Rain, sun and branches meet this white cover first; it closes the top of an outdoor robot but carries no payload. The datum is the point midway between the axles, on the robot's centre line, at the top of its body; x runs to the tail.

The body is 210 mm wide and runs from x = -392 to 400. Eight posts come up through the cover at x = -300, -174, 174 and 260, 72 mm to each side; their 12 mm necks end 16 mm up, level with the cover's top. At full lock the front tyres swing in to about 165 mm from the centre line.

Hands need an opening of about 130 x 98 mm from x = -12, with a 54 mm wide way out behind it for cables. A tail cover joins at x = 412, and trims screw to the rear flanks. A lamp strip 10 mm high is stuck across the nose, its lower edge level with the body's top; its lead goes in at the middle. Air runs from -10 to 40 °C. Need: 200 a year.

One large, thin skin at 200 a year suits vacuum forming, from white ASA, which stands sunlight. It is 2.4 mm thick. The flanks have 3 degrees of draft so that it leaves its tool, and the deck's edges are rounded by 6.5 mm so that the sheet doesn't thin there.

The nose is slim, about 150 mm to each side, to stay inside the steered tyres' sweep. It widens to about 190 mm behind them, where the trims sit. The shoulders fall away from the deck to shed water.

Plastic moves far more than steel. From the middle of the posts to the farthest is 289 mm; cooling by 30 K shrinks that by 289 x 0.00009 x 30 = 0.8 mm. Holes of 14 mm leave 1 mm round each neck.

The router trims the stepped lower edge and the deck's opening. Two short vents in each flank are sawn from inside with a disc, as the tool can't form them.

The model, in CadQuery:

```python
"""Top shell. Here z is counted from the ground, 314 mm below the top of the body; x and y are the brief's."""

import math
import cadquery as cq

AXLE_X = 300
DECK_Z, DECK_Y, SHOULDER_SLOPE, SHELL_T, SHELL_DRAFT, SHELL_EDGE_R = 330, 117, 0.4, 2.4, 3, 6.5
NOSE_X, SHELL_REAR_X = -447, 412
SHELL_PLAN = [(-435, 140), (71, 162), (117, 189), (416, 146.5), (424, 135), (SHELL_REAR_X, DECK_Y)]
SKIRT_EDGE = [(-460, 312), (-428, 312), (-417, 296), (71, 285), (117, 273), (390, 286), (401, 298), (440, 298)]
VENT_X, VENT_Z, VENT_L, VENT_H, VENT_R = 13, (303.5, 296.5), 20, 3, 8
DECK_PORT = [(-12, 49, 4), (118, 49, 4), (118, 27, 2), (137, 27, 4)]  # half of the opening under the hatch, with a neck for the payload's cables
POST_HOLE = 14  # room for the shell to grow and shrink from -20 to 50 C
NOSE_LAMP_Z = (314, 324)
TRIM_SCREW_AT, TRIM_SCREW_HOLE = (45, 150, 255), 4  # along the skirt
RAIL_Y = 72
SHOCK_AT = {-1: 0, 1: -40}
POST_X = (-AXLE_X + SHOCK_AT[-1], -174, 174, AXLE_X + SHOCK_AT[1])
RAIL_POSTS = [(x, y) for x in POST_X for y in (-RAIL_Y, RAIL_Y)]
Z = cq.Vector(0, 0, 1)


def both_sides(half):
    """A half outline and its mirror image in the second coordinate."""
    return [*half, *[(a, -b, *r) for a, b, *r in reversed(half) if b]]


def roof(inset=0.0, radius=0):
    """All that lies under the deck and its two shoulders."""
    drop, edge = inset * math.hypot(1, SHOULDER_SLOPE), DECK_Y - inset * math.tan(math.atan(SHOULDER_SLOPE) / 2)
    half = [(edge, DECK_Z - inset), (260, DECK_Z - SHOULDER_SLOPE * (260 - DECK_Y) - drop), (260, 200)]
    points = [*half, *[(-y, z) for y, z in reversed(half)], half[0]]
    profile = cq.Sketch().polygon(points).vertices(">Y").fillet(radius)
    return cq.Workplane("YZ", origin=(-480, 0, 0)).placeSketch(profile).extrude(960)


def shell_plan(grow):
    """The shell seen from above, with its bowed nose, grown by so much all round."""
    corners = both_sides(SHELL_PLAN)
    plan = cq.Workplane("XY").polyline(corners).threePointArc((NOSE_X, 0), corners[0]).close().val()
    return plan.fillet2D(8, plan.Vertices()).offset2D(grow)[0]


def skirt_body(inset, foot, top):
    """All that the shell's drafted sides enclose between two heights."""
    slope = math.tan(math.radians(SHELL_DRAFT))
    plans = [shell_plan((DECK_Z - 10 - z) * slope - inset).translate(Z * z) for z in (foot, top)]
    return cq.Workplane(obj=cq.Solid.makeLoft(plans, True))


def shell_body(inset=0.0, foot=262):
    """The shell as one solid, inset from its outer face."""
    return (
        skirt_body(inset, foot, DECK_Z + 4)
        .intersect(roof(inset, 10 - inset))
        .faces()
        .filter(lambda f: f.normalAt().z > 0.8)
        .edges("not |X")  # the rim, without the seams between deck and shoulders
        .fillet(SHELL_EDGE_R - inset)
    )


def skirt_place(along, z):
    """A place on the skirt behind a side trim; its z axis points out of the shell."""
    a, b = (cq.Vector(x, y, DECK_Z - 10) for x, y in SHELL_PLAN[2:4])
    way = (b - a).normalized()
    out, slope = Z.cross(way), math.tan(math.radians(SHELL_DRAFT))
    return cq.Plane(a + way * along + Z * (z - a.z) + out * ((a.z - z) * slope), way, out + Z * slope)


def vent(z):
    """A vent is sawn from inside by a disc of radius VENT_R, whose middle runs along the slot."""
    a, b = (cq.Vector(x, y, 0) for x, y in SHELL_PLAN[:2])
    way, depth = (b - a).normalized(), 5.5
    middle = a + way * ((VENT_X - a.x) / way.x) - Z.cross(way) * (depth - 1)
    run = VENT_L / 2 - math.sqrt(VENT_R**2 - depth**2)
    return (
        cq.Workplane("XY", origin=(middle.x, middle.y, z - VENT_H / 2))
        .slot2D(2 * run + 2 * VENT_R, 2 * VENT_R, math.degrees(math.atan2(way.y, way.x)))
        .extrude(VENT_H)
    )


shell = shell_body().cut(shell_body(SHELL_T, 258))
shell = shell.cut(
    cq.Workplane("XZ", origin=(0, 230, 0)).polyline([*SKIRT_EDGE, (440, 240), (-460, 240)]).close().extrude(460)
)

for z in VENT_Z:
    shell = shell.cut(vent(z)).cut(vent(z).mirror("XZ"))

deck = cq.Workplane("XY", origin=(0, 0, DECK_Z - 6))
port = deck.polyline([(x, y) for x, y, r in both_sides(DECK_PORT)]).close().extrude(12)
for x, y, r in both_sides(DECK_PORT):
    port = port.edges(cq.selectors.NearestToPointSelector((x, y, DECK_Z))).fillet(r)
posts = cq.Workplane("XY", origin=(0, 0, DECK_Z - 6)).pushPoints(RAIL_POSTS).circle(POST_HOLE / 2).extrude(12)
shell = shell.cut(port).cut(posts)

for along in TRIM_SCREW_AT:
    place = skirt_place(along, 283 + along * 0.05)
    screw = cq.Workplane(place).workplane(offset=-6).circle(TRIM_SCREW_HOLE / 2).extrude(9)
    shell = shell.cut(screw).cut(screw.mirror("XZ"))

lead = cq.Workplane("YZ", origin=(NOSE_X - 3, 0, sum(NOSE_LAMP_Z) / 2)).circle(5 / 2).extrude(9)
shell = shell.cut(lead)  # the lamp's lead

result = shell
```
